Second gear in the steering train of a pool cleaner. It slows the drive about 3.7 times and lifts it to a higher level, where there is room for the next wheel.

It turns on a fixed 3 mm stainless pin between two shoulders. The lower one is the datum; the upper one is at 11.2 mm.
- Driver: 11 teeth, module 0.8, 20°, profile shift +0.35, centre distance 20.7 mm, from −0.7 to 3.2 mm.
- Driven wheel: 41 teeth, module 0.8, shift −0.35, centre distance 20.7 mm, from 8 to 11 mm.
- Another wheel passes 10 mm from this gear's axis, from 4.1 to 7.1 mm.

If a later wheel jams, the torque here reaches 42 N·mm, friction left out. In normal work it is far less, at about 43 rpm. It runs in pool water without grease. 30,000 a year.

Slow running in water without grease points to acetal on a stainless pin. Injection moulding gives both sets of teeth and the bore in one shot, all in one tool half, so they run true to each other.

The wheel has 41 teeth and is 3 mm thick. It lies at the bottom, level with its driver and below the wheel that passes 10 mm away. Above it a single 11-tooth pinion, 11 mm across, runs up to the driven wheel. It passes the other wheel with 4.5 mm to spare.

In a jam the pinion's tooth carries 42/4.4 = 9.5 N. On its full height of 1.92 mm, with a root 1.29 mm thick and 3 mm of face, that is 22 MPa, which acetal stands.

The bore is 3.15 mm and straight for 6.5 mm, then drafted so that it leaves the core. The gear is 10.8 mm long, which leaves 0.4 mm of end play.

CAD program (CadQuery, mm):

```python
"""Transfer gear. Its long pinion carries the drive up to the top of the train."""

import math
import cadquery as cq

LEAST_DRAFT = 0.6
PIN_BORE = 3.15
BORE_LAND = 6.5
MODULE, PINION, WHEEL, SHIFT, WHEEL_TIP, DEDENDUM, ROOT_FLARE, BACKLASH, PRESSURE_ANGLE = 0.8, 11, 41, 0.35, 1.15, 1.4, 0.2, 0.2, 20
FACE = 3
LEVEL = 3.9
TRANSFER_H = 2 * LEVEL + FACE


def tan(angle):
    return math.tan(math.radians(angle))


def lean(height, angle=LEAST_DRAFT):
    """How far a drafted wall leans over its height."""
    return abs(height) * tan(angle)


def post(d, z0, z1, angle=LEAST_DRAFT):
    """A round post, d across at z0, that widens toward z1."""
    return (
        cq.Workplane("XZ")
        .polyline([(0, z0), (d / 2, z0), (d / 2 + lean(z1 - z0, angle), z1), (0, z1)])
        .close()
        .revolve(360, (0, 0, 0), (0, 1, 0))
    )


def gear_outline(module, teeth, shift=0, backlash=0, tip=1, flare=0):
    """Involute teeth, the first on +x; flare widens their roots."""
    pitch, alpha = module * teeth / 2, math.radians(PRESSURE_ANGLE)
    base, root, top = pitch * math.cos(alpha), pitch + module * (shift - DEDENDUM), pitch + module * (shift + tip)
    involute = lambda a: math.tan(a) - a
    half = (module * (math.pi / 2 + 2 * shift * math.tan(alpha)) - backlash) / (2 * pitch) + involute(alpha)
    middle = (base + top) / 2

    def flank(r, k, side):
        angle = 2 * math.pi * k / teeth + side * (half + (flare / r if r < base else -involute(math.acos(base / r))))
        return r * math.cos(angle), r * math.sin(angle)

    outline = cq.Workplane("XY").moveTo(*flank(root, 0, -1))
    for k in range(teeth):
        gap = math.pi * (2 * k + 1) / teeth
        outline = (
            outline.lineTo(*flank(base, k, -1))
            .threePointArc(flank(middle, k, -1), flank(top, k, -1))
            .lineTo(*flank(top, k, 1))
            .threePointArc(flank(middle, k, 1), flank(base, k, 1))
            .lineTo(*flank(root, k, 1))
            .threePointArc((root * math.cos(gap), root * math.sin(gap)), flank(root, k + 1, -1))
        )
    return outline.close()


pinion = gear_outline(MODULE, PINION, SHIFT).extrude(TRANSFER_H)
wheel = gear_outline(MODULE, WHEEL, -SHIFT, BACKLASH, WHEEL_TIP, ROOT_FLARE).extrude(FACE)

result = (
    wheel.union(pinion)
    .faces(">Z")
    .workplane(origin=(0, 0, 0))
    .hole(PIN_BORE)
    .cut(post(PIN_BORE, BORE_LAND, TRANSFER_H))
)
```
